The closed end of a grapple's hydraulic cylinder joins its barrel to the eye on the anchor pin. Distances run from that pin's axis. The eye is a cross tube of 75 mm diameter. The barrel, 90 mm inside and 105 mm outside, begins at 48 mm and has its oil port at 78 mm. When the rod is fully in, the piston must stop with its face at 87 mm; a nut, 58 mm over its corners, and the rod's end stand out 37 mm from that face. The cylinder pushes with 159 kN and pulls with 119 kN at 250 bar, and its valve relieves at 300 bar. The load changes with every grip. 200 are needed a year.

Eye and nut compete for the same length. The nut's recess, 62 mm wide, goes down to 48 mm from the pin and leaves the rod's end 2 mm free. The eye's hollow comes up to 37.5 mm. The floor between them is 10.5 mm at its thinnest. Taken as a clamped disc at 300 bar, it sees 0.75 x 30 x 31² / 10.5² = 196 MPa, which S355 bears as a steady load. But every grip at 250 bar brings 163 MPa, highest at the recess's rim, where a fatigue crack could start from a sharp corner. So this corner has a radius of 3 mm. With it the peak is about 1.4 times as high, 230 MPa, and turned S355 bears at least 250 MPa that comes and goes. The radius ends 51 mm from the pin, clear of the nut, which comes down to 54 mm.

The piston lands on a nose of 76 mm. This leaves a 7 mm gap to the barrel, into which the port opens. A pull of 119 kN presses the nose's ring face with 93 MPa.

An 8 mm spigot enters the barrel and backs a bevelled weld through the whole wall. At the rear the body starts 12 mm from the pin, so it wraps 143 degrees of the eye and supports it. The piece is turned from bar, then hollowed crosswise.

The part in build123d (millimetres):

```python
"""Cylinder base. Its rear is hollowed to the eye. The piston lands on its nose, which has room inside for the nut."""

from build123d import *

def section(outside, inside=None):
    """Half section of a round piece about z, from (diameter, z) points of its outside and its bore, both with rising z."""
    inside = inside or [(0, outside[0][1]), (0, outside[-1][1])]
    with BuildSketch(Plane.XZ) as sketch:
        with BuildLine():
            Polyline(*dict.fromkeys((d / 2, z) for d, z in outside + inside[::-1]), close=True)
        make_face()
    return sketch.sketch


def plain(d, z0, z1):
    return [(d, z0), (d, z1)]


def hole(at, way, *steps, point=True):
    """What is cut from a place along a direction: steps of (diameter, depth), the last ending in the drill's point."""
    tops = [0, *(depth for _, depth in steps)]
    wall = [p for (d, depth), top in zip(steps, tops) for p in plain(d, top, depth)]
    tip = [(0, tops[-1] + 0.3 * steps[-1][0])] if point else []
    with BuildPart() as cut:
        revolve(section(wall + tip), Axis.Z)
    return Plane(at, z_dir=way) * cut.part


STROKE = 208
BORE = 90
BARREL_D = 105
BASE_REAR, WELD_ROOT_D, WELD_BEVEL = 12, BORE + 2, 4  # a V through the whole wall, with a root face of 1 on the base's spigot
BARREL_START, BARREL_L, BASE_SPIGOT, NUT_RECESS_D = 48, 345, 8, 62
NUT_RECESS_R = 3  # round the recess's floor, against fatigue; it ends below the nut
BARREL_END = BARREL_START + BARREL_L
NOSE_D = 76
GLAND_L = 70
GLAND_FLANGE = 10
PISTON_L = 38
GLAND_START = BARREL_END + GLAND_FLANGE - GLAND_L  # the piston lands here when the jaws are shut
BASE_NOSE = GLAND_START - PISTON_L - STROKE  # and here when they are open
EYE_D = 75  # the eye's wall carries the rod's pull

spigot_end = BARREL_START + BASE_SPIGOT
rim = [(BARREL_D - 6, BASE_REAR), *plain(BARREL_D, BASE_REAR + 3, BARREL_START - WELD_BEVEL), (WELD_ROOT_D, BARREL_START)]
nose = [*plain(NOSE_D, spigot_end, BASE_NOSE - 1), (NOSE_D - 2, BASE_NOSE)]
with BuildPart() as recess:
    add(hole((0, 0, BASE_NOSE), (0, 0, -1), (NUT_RECESS_D, BASE_NOSE - BARREL_START), point=False))
    fillet(recess.edges().group_by(Axis.Z)[0], NUT_RECESS_R)
with BuildPart() as base:
    revolve(section(rim + plain(BORE - 0.3, BARREL_START, spigot_end) + nose), Axis.Z)
    add(recess.part, mode=Mode.SUBTRACT)
    Cylinder(EYE_D / 2, 2 * BARREL_D, rotation=(90, 0, 0), mode=Mode.SUBTRACT)

result = base.part
```
